The belt on the right side of a welding robot's forearm needs a cover that survives knocks against fixtures and hot spatter. The flat rim it sits on is about 508 mm long, rounded at the front to a height of 102 mm and about 134 mm high in all towards the rear. From the wrist's axis, rearward and upward, the rim has M4 threads at (−27.5, ±37), (157, 47), (157, −31.5), (308, 59), (313, −42), (446, 29) and (431, −55) mm. A 42 mm pulley on that axis stands 19 mm above the rim; a 33 mm one at (333, 35) reaches 22.7 mm with its screw. The cover may stand out by 40 mm at most. 400 are needed a year.

Knocks and spatter rule out thin plastic, and the rounded shell with its inner bosses suits a casting. At this number a sand casting in A356 is enough.

The side walls are 4.5 mm thick and the crown 6 mm. The cover is 27 mm high at the wrist and rises by 0.7° to about 32 mm at the rear. That follows the pulleys: the room inside is 2 mm clear of the front one, about 2.4 mm of the rear one's screw and 1.5 mm of that pulley's upper edge. The cover's foot stands 1 mm inside the rim's edge all round. The edges curve inward, so that a fixture slides off.

Each of the eight screws stands in a boss, with its head on a seat 8 mm above the rim. The heads are sheltered, and short screws do. At the two front seats the counterbore would break through the outer face and leave no lip, so these are cut open to the edge.

A shallow crease and three grooves mark the outside. The rim is bare metal without a gasket: it keeps out spatter, not water.

The model, in CadQuery:

```python
"""Right cover. x points to the robot's left, y to the rear and z up; the rim lies at x = -64, and the wrist's axis at y = -680, z = 0. The left cover is drawn first, and then mirrored."""

import math
import cadquery as cq

FOREARM_LENGTH = 680  # from the origin forward to the wrist's axis
DRAFT = 1.5  # degrees, on all sand castings; they part on a plane square to x
CLEARANCE, COUNTERBORE = 4.5, 8  # for M4 screws


def polar(r, angle):
    return r * math.cos(math.radians(angle)), r * math.sin(math.radians(angle))


def outline(corners, plane, inset=0.0, height=0.0):
    """A closed wire through corners (u, v) or (u, v, radius) at a height above a plane, drawn in by inset."""
    points = [cq.Vector(c[0], c[1]) for c in corners]
    turning = math.copysign(1, sum(a.cross(b).z for a, b in zip(points, points[1:] + points[:1])))
    bends = []
    for k, here in enumerate(points):
        into, out = (here - points[k - 1]).normalized(), (points[(k + 1) % len(points)] - here).normalized()
        half = math.atan2(into.cross(out).z, into.dot(out)) / 2
        inward = cq.Vector(-into.y - out.y, into.x + out.x).normalized()
        here = here + inward * (turning * inset / math.cos(half))
        r = corners[k][2] if len(corners[k]) > 2 else 0
        r = r and max(r - inset * turning * math.copysign(1, half), min(r, 3))
        reach = r * abs(math.tan(half))
        bends.append((here - into * reach, here + inward * math.copysign(r / math.cos(half) - r, half), here + out * reach))
    wire = cq.Workplane(plane).workplane(offset=height).moveTo(bends[0][0].x, bends[0][0].y)
    for (start, middle, end), following in zip(bends, bends[1:] + bends[:1]):
        if (end - start).Length > 1e-6:
            wire = wire.threePointArc(middle, end)
        if (following[0] - end).Length > 1e-6:
            wire = wire.lineTo(following[0].x, following[0].y)
    return wire.close()


def lofted(sections, ruled=False):
    return cq.Workplane(obj=cq.Solid.makeLoft([section.val() for section in sections], ruled))


def drafted(corners, plane, height, draft=DRAFT):
    """A cast block that rises from a plane with draft."""
    return lofted([outline(corners, plane), outline(corners, plane, height * math.tan(math.radians(draft)), height)], ruled=True)


TIP_Y = -FOREARM_LENGTH
SIDE = [(TIP_Y - 50, 52.5, 49), (-622, 47, 200), (-345, 68, 300), (-284, 65, 12), (-224, 35, 14), (-226, -12, 60), (-240, -66, 12), (-470, -35, 400), (TIP_Y - 50, -53.5, 49)]
RIM_X = 64
SIDE_SPOTS = [(TIP_Y - 27.5, 37), (TIP_Y - 27.5, -37), (-523, 47), (-523, -31.5), (-372, 59), (-367, -42), (-234, 29), (-249, -55)]
SIDE_WEBS = [125, 235, 94, 274, 94, 262, 28, 310]  # the way from each screw to the rim


def screw_bosses(d, x, height):
    """The bosses of the cover's screws, each with a web to the rim; they rise from x towards the rim."""
    corners = [(-d / 2, -d / 2, d / 2 - 0.5), (16, -d / 2), (16, d / 2), (-d / 2, d / 2, d / 2 - 0.5)]
    return [drafted(corners, cq.Plane((x, *spot), (0, *polar(1, way)), (-1, 0, 0)), height) for spot, way in zip(SIDE_SPOTS, SIDE_WEBS)]


COVER_HEIGHT, COVER_RISE, COVER_WALL = 27, 0.7, 4.5  # height at the wrist's axis, and the degrees by which it rises to the rear
COVER_ROWS = [(0, 0), (0.42, 0.5), (0.79, 4.3), (0.93, 14), (1, 28)]  # share of the height, inset
COVER_SEAT_X = 72  # where the screw heads bear
CREASE = [(TIP_Y - 30, 0), (-440, 17, 110), (-322, -62), (-322, -80), (TIP_Y - 30, -80)]
COVER_GROOVES = [((-384, 38), (-308, -34)), ((-350, 32), (-281, -34)), ((-316, 24), (-258, -32))]
COVER_NOTCHES = [cq.Plane((COVER_SEAT_X, *spot), (0, *polar(1, way)), (1, 0, 0)) for spot, way in zip(SIDE_SPOTS[:2], SIDE_WEBS)]  # the front seats are open to the rim


def cover_level(share, height=COVER_HEIGHT):
    """The plane at a share of the cover's height."""
    along = cq.Vector(*polar(1, 90 - COVER_RISE * share))
    return cq.Plane(cq.Vector(RIM_X + share * height, TIP_Y) - along * TIP_Y, along, cq.Vector(along.y, -along.x, 0))


def cover_skin():
    crest = cover_level(1)
    scoop = cq.Plane(cq.Location(crest) * cq.Location((0, 0, -1.2), (1, 0, 0), 2))
    skirt, shoulder, crown = (
        lofted([outline(SIDE, cover_level(share), inset) for share, inset in rows])
        for rows in (COVER_ROWS[:2], COVER_ROWS[1:4], COVER_ROWS[3:])
    )
    skin = skirt.union(shoulder).union(crown)
    skin = skin.cut(lofted([outline(CREASE, scoop), outline(CREASE, scoop, -9, 5)], ruled=True))
    for start, end in COVER_GROOVES:
        a, b = (crest.toWorldCoords((*p, 4.2)) for p in (start, end))
        length = (b - a).Length
        profile = [(0, -6), (6, -6, 5.9), (6, length + 6, 5.9), (0, length + 6)]
        lengthwise = cq.Plane(a, crest.zDir, crest.zDir.cross(b - a))
        skin = skin.cut(outline(profile, lengthwise).revolve(360, (0, 0), (0, 1)))
    return skin


def cover_room():
    rows = [(-0.3, 0), (0.45, 0.8), (0.72, 3.2), (0.88, 9), (1, 22)]
    room = lofted([outline(SIDE, cover_level(share, COVER_HEIGHT - COVER_WALL - 1.5), inset + COVER_WALL) for share, inset in rows], ruled=True)
    for boss in screw_bosses(13.5, RIM_X + 36, 50):
        room = room.cut(boss)
    return room


def make_left_cover():
    cover = (
        cover_skin()
        .cut(cover_room())
        .copyWorkplane(cq.Workplane("YZ", origin=(RIM_X + 40, 0, 0)))
        .pushPoints(SIDE_SPOTS)
        .cboreHole(CLEARANCE, COUNTERBORE, RIM_X + 40 - COVER_SEAT_X, 40)
    )
    for seat in COVER_NOTCHES:
        cover = cover.cut(cq.Workplane(seat).box(12, COUNTERBORE, COVER_HEIGHT, centered=(False, True, False)))
    return cover


result = make_left_cover().mirror("YZ")
```
